A thin metal rim holds the left lens of a pair of round eyeglasses and must open by 1 to 2 mm at the temple side to let the lens in. The lens is 1.5 mm thick, curved to a 130 mm radius, with a 120 degree bevel. Going up from the temple side, its edge is made of tangent arcs: 70 degrees at 19.1 mm radius, 50 at 34.1, 45 at 17.2, 125 at 25.8, 40 at 21.2 and 30 at 33.2. By the way the edge faces, the closing lock sits at 13 degrees, the bridge at 165 to 175, and the nose-pad arm on the back at 193. A strength test twists the rim beside the bridge by an estimated 120 N mm. Seen square to the lens it may show 1 mm at most, painted. The shop's bender takes no V-grooved steel. 20,000 are made a year.

I buy hard 301 stainless eyewire with its groove already rolled in, and wind it on the bender to the outline and the lens's curve at once. As a V groove can't be bent here, the groove is a U: 1.1 mm wide, so that the 1.5 mm lens bears on both lips with its bevel, and 0.4 mm deep.

Twist decides the rest. An open section resists by its wall thickness, so I use nearly all the width allowed: 0.9 mm from the front, which leaves walls of 0.5 mm and room for paint. With a depth of 2.1 mm the section offers about 0.23 mm³, and 120 N mm gives some 520 MPa of shear. Only hard wire stands that, so heat beside the joints must be brief. The outer corners are rounded to 0.2 mm. One split at 13 degrees, 0.1 mm wide with the lens in, lets the rim close without its ends touching.

The model, in CadQuery:

```python
"""Left rim."""

import cadquery as cq
from math import acos, cos, degrees, radians, sin

SPLIT, SPLIT_ANGLE = (24.7, 7.9), 13  # where the rim opens, and the way its edge faces there
LENS_ARCS = [(57, 19.2), (50, None), (45, 17.3), (125, 25.9), (40, 21.3), (30, None), (13, 19.2)]  # degrees, radius; None closes the outline
LENS_CURVE = 130
LENS_CROWN = 2.3  # middle of the lens ahead of its edge
RIM_FACE = 0.9
RIM_DEPTH, RIM_CORNER, GROOVE_DEPTH = 2.1, 0.2, 0.4  # eyewire that comes with its groove rolled in
RIM_WALL = RIM_FACE - GROOVE_DEPTH
GROOVE_WIDTH = RIM_DEPTH - 2 * RIM_WALL  # a U in place of the usual V, which the bender does not take in steel
LOCK_GAP = 0.1  # what the lens leaves of the saw's kerf, so that the screw keeps the rim in tension


def lens_arcs():
    """The groove's floor, 0.1 mm outside the lens edge, as tangent arcs, from the split over the top: centre, radius, first angle, degrees."""
    angles = [SPLIT_ANGLE]
    for turn, _ in LENS_ARCS:
        angles.append(angles[-1] + turn)
    normals = [cq.Vector(cos(radians(a)), sin(radians(a)), 0) for a in angles]
    chords = [(b - a, r) for a, b, (_, r) in zip(normals, normals[1:], LENS_ARCS)]
    gap = sum((chord * r for chord, r in chords if r), cq.Vector(0, 0, 0))
    brow, side = (chord for chord, r in chords if not r)
    closing = iter((gap.cross(side).z / side.cross(brow).z, gap.cross(brow).z / brow.cross(side).z))
    at, arcs = cq.Vector(*SPLIT, 0), []
    for (turn, r), angle, normal, (chord, _) in zip(LENS_ARCS, angles, normals, chords):
        r = r or next(closing)
        arcs.append((at - normal * r, r, angle, turn))
        at = at + chord * r
    return arcs


def on_edge(angle):
    """The place on the groove's floor that faces this way: x out of the lens, y to the wearer, z along the edge.
    The outline is cast on the lens's sphere from its far pole, so that its arcs stay arcs, and tangent."""
    centre, r, *_ = [arc for arc in lens_arcs() if arc[2] <= angle][-1]
    c, s = cos(radians(angle)), sin(radians(angle))
    flat = cq.Vector(centre.x + r * c, 0, centre.y + r * s)
    pole = cq.Vector(0, 2 * LENS_CURVE - LENS_CROWN, 0)
    ray = (flat - pole).normalized()
    x, z = (v - ray * (2 * v.dot(ray)) for v in (cq.Vector(c, 0, s), cq.Vector(-s, 0, c)))
    slope = degrees(acos(1 - LENS_CROWN / LENS_CURVE))
    return cq.Plane(pole - ray * (2 * LENS_CURVE * ray.y), x, z).rotated((0, 0, -slope))


def edge_arc(angle, turn):
    return cq.Edge.makeThreePointArc(*(on_edge(angle + turn * part).origin for part in (0, 0.5, 1)))


section = (
    cq.Sketch()
    .push([(RIM_WALL - RIM_FACE / 2, 0)])
    .rect(RIM_FACE, RIM_DEPTH)
    .reset()
    .vertices()
    .fillet(RIM_CORNER)
    .reset()
    .push([(-RIM_FACE / 2, 0)])
    .rect(RIM_FACE, GROOVE_WIDTH, mode="s")
    .reset()
)
lens_edge = cq.Wire.assembleEdges([edge_arc(angle, turn) for *_, angle, turn in lens_arcs()])
split = on_edge(SPLIT_ANGLE)
rim = (
    cq.Workplane(split)
    .placeSketch(section)
    .sweep(lens_edge, transition="transformed")
    .cut(cq.Workplane(split).box(4 * RIM_FACE, 2 * RIM_DEPTH, LOCK_GAP))
)

result = rim
```
